- Joins three things in a gas burner: the flame tube above, the mounting plate, and the gas-air mixing tube screwed in from below.
- Datum: top face of the mounting plate, on the tube's axis.
- Mounting plate: 3 mm steel with a 48.3 mm hole; the piece is fixed to it.
- Flame tube: steel, 62 mm outside and 56 mm bore, to be joined gas-tight and held central. Only its outside can be reached.
- Mixing tube: male taper thread R 1 1/4 (41.91 mm), 19 mm long. Its shoulder stops 6.5 mm below the datum.
- A push on the burner's lower end brings up to 60 Nm through the thread.
- Warm, dry gas-air mixture inside.
- 3,000 a year, two for each burner.

Three diameters have to share one axis, so the piece is turned from mild steel bar, with the thread cut on the same axis.

A 48 mm spigot, 4 mm long, locates it in the plate. Above that, a 62 mm band, 4 mm high, rests on the plate and lies flush with the flame tube, which gives an even outside seam for welding. A 55.6 mm pilot then rises 12 mm into the tube's 56 mm bore, loose enough to assemble and close enough to centre it.

The Rp 1 1/4 thread runs through the full 20 mm, with a 1 mm lead-in. The taper thread wedges in it, so the mixing tube can be tightened until it faces the right way.

The thinnest wall is at the spigot: (48 - 41.9)/2 = 3 mm. Under 60 Nm that ring sees about 13 MPa. Paint is kept off the thread.

CAD program (OpenSCAD, mm):

```openscad
// Head base. Closes the head: its spigot stands in the flange, its pilot in the tube, and its Rp 1 1/4 thread takes the venturi.
// The origin is on the axis at the spigot's lower end, 4 mm below the top face of the mounting plate.

$fn = 96;

INCH_QUARTER = [41.91, 2.309];
MOUTH_CHAMFER = 1;
FLANGE_T = 3;
HEAD_D = 62;
HEAD_WALL = 3;
SPIGOT_D = 48;
SPIGOT_L = FLANGE_T + 1;
BAND_H = 4;
BASE_L = 20;
PILOT_D = HEAD_D - 2 * HEAD_WALL - 0.4;

r = INCH_QUARTER[0] / 2;
top = SPIGOT_L + BAND_H;

// The (radius, z) outline of a round piece.
module half_section(points) {
    polygon(points);
}

module base() {
    rotate_extrude()
        half_section([
            [r, MOUTH_CHAMFER],
            [r + MOUTH_CHAMFER, 0],
            [SPIGOT_D / 2, 0],
            [SPIGOT_D / 2, SPIGOT_L],
            [HEAD_D / 2, SPIGOT_L],
            [HEAD_D / 2, top],
            [PILOT_D / 2, top],
            [PILOT_D / 2, BASE_L],
            [r, BASE_L],
        ]);
}

base();
```
